When an arm is folded for transport, its two propeller blades lie back along it and would rattle and scratch. Design a keeper that a gloved hand pushes on and pulls off.

Datum is the arm's axis; up means toward the propeller's side. The arm is a smooth carbon tube of 25 mm diameter. Where the keeper sits, about 216 mm from the rotor's axis, the blades' centres lie 18.8 mm to either side and 46 mm up. Each blade there is about 30 mm wide and 2.5 mm thick, and tilted by some 8 degrees. The blades swing outward, away from each other, as they unfold.

It must hold through van transport without marking blade or tube, and must not soak up rain. It comes off before flight, so weight matters little. Four per aircraft, 4,000 a year.

The keeper has to grip, yield and not scratch. Closed-cell foam does all three and takes up no water. It is pressed in a closed mould to a block 17 mm thick, 79 mm wide and 75 mm high.

The lower jaw has a radius of 12 mm, half a millimetre less than the tube, so it holds by its own spring. Its mouth is 20.4 mm wide and flares outward: the foam opens over the tube and closes behind it. Five grooves in the jaw soften the grip.

Two slots, 30 × 4.4 mm, sit at the blades' places. A tilted blade is taller than its thickness, 30 × tan 8° = 4.2 mm plus its own 2.5, so the foam is squeezed a little and holds it. Scalloped edges let it yield.

From each slot a gap that narrows from 3.5 to 0.4 mm leads to the outer side, between two lips. A blade can be pushed in or swung out through it, yet does not slip out by itself.

A keeper forgotten on the arm stands in the propeller's path: it reaches 66 mm up, and the blades pass there at about 46 mm. The foam alone would not warn the crew, so each keeper carries a red "remove before flight" streamer, 200 mm long, tied with a 3 mm cord through one of the two 4.4 mm eyes beside the jaw. The streamer is of coated nylon and the cord of polypropylene, which shed rain, and it has no metal ring that could scratch blade or tube.

CAD program (build123d, mm):

```python
"""Blade holder. x across the arm, y along the rotor's axis."""

import math
from build123d import *

ARM_LENGTH = 330  # pivot to rotor
BLADE_PIVOT = 27.5
BLADE_TOE = 2.3
TUBE_D = 25
NYLON_WASHER = 0.5
CAP_TOP = 39
HUB_ARM = 6
BLADE_ROOT = 8
HOLDER_AT, HOLDER_THICK, HOLDER_HALF, HOLDER_BACK, HOLDER_FRONT = 105, 17, 39.5, -9, 66
HOLDER_SLOT, SLOT_TEETH, TOOTH_PITCH, HOLDER_EYES = (30, 4.4), 5, 6.4, (25, 4)
BLADE_Z = CAP_TOP + HUB_ARM + NYLON_WASHER + BLADE_ROOT / 2


def both_sides(half):
    return [*half, *((-x, y) for x, y in reversed(half))]


span = ARM_LENGTH - HOLDER_AT - HOLDER_THICK / 2
slot_x, slot_y, grip = BLADE_PIVOT - span * math.sin(math.radians(BLADE_TOE)), BLADE_Z - 3.5, TUBE_D / 2 - 0.5
with BuildPart() as p:
    with BuildSketch() as s:
        Polygon(*both_sides([(HOLDER_HALF - 8, HOLDER_BACK), (HOLDER_HALF, HOLDER_BACK + 8), (HOLDER_HALF, HOLDER_FRONT)]), align=None)
        fillet(s.vertices().group_by(Axis.Y)[-1], 10)
        Circle(grip, mode=Mode.SUBTRACT)
        Polygon(*both_sides([(grip + 0.5, HOLDER_BACK - 1), (grip - 1.8, HOLDER_BACK + 2), (grip - 1.8, 0)]), align=None, mode=Mode.SUBTRACT)
        with PolarLocations(grip, 5, 18, 180):
            Circle(1.8, mode=Mode.SUBTRACT)
        with Locations(both_sides([HOLDER_EYES])):  # the red streamer is tied through one of these eyes
            Circle(2.2, mode=Mode.SUBTRACT)
        with Locations((-slot_x, slot_y), (slot_x, slot_y)):
            Rectangle(*HOLDER_SLOT, mode=Mode.SUBTRACT)
            with GridLocations(TOOTH_PITCH, HOLDER_SLOT[1] - 0.2, SLOT_TEETH, 2):
                Circle(1.6, mode=Mode.SUBTRACT)
        for side in (-1, 1):  # lips through which the blades swing out
            Polygon(*((side * x, slot_y + side * y) for x, y in ((slot_x + 14, -2), (HOLDER_HALF + 0.2, -0.15), (HOLDER_HALF + 0.2, 0.15), (slot_x + 14, 2))), align=None, mode=Mode.SUBTRACT)
    extrude(amount=HOLDER_THICK)

result = p.part
```
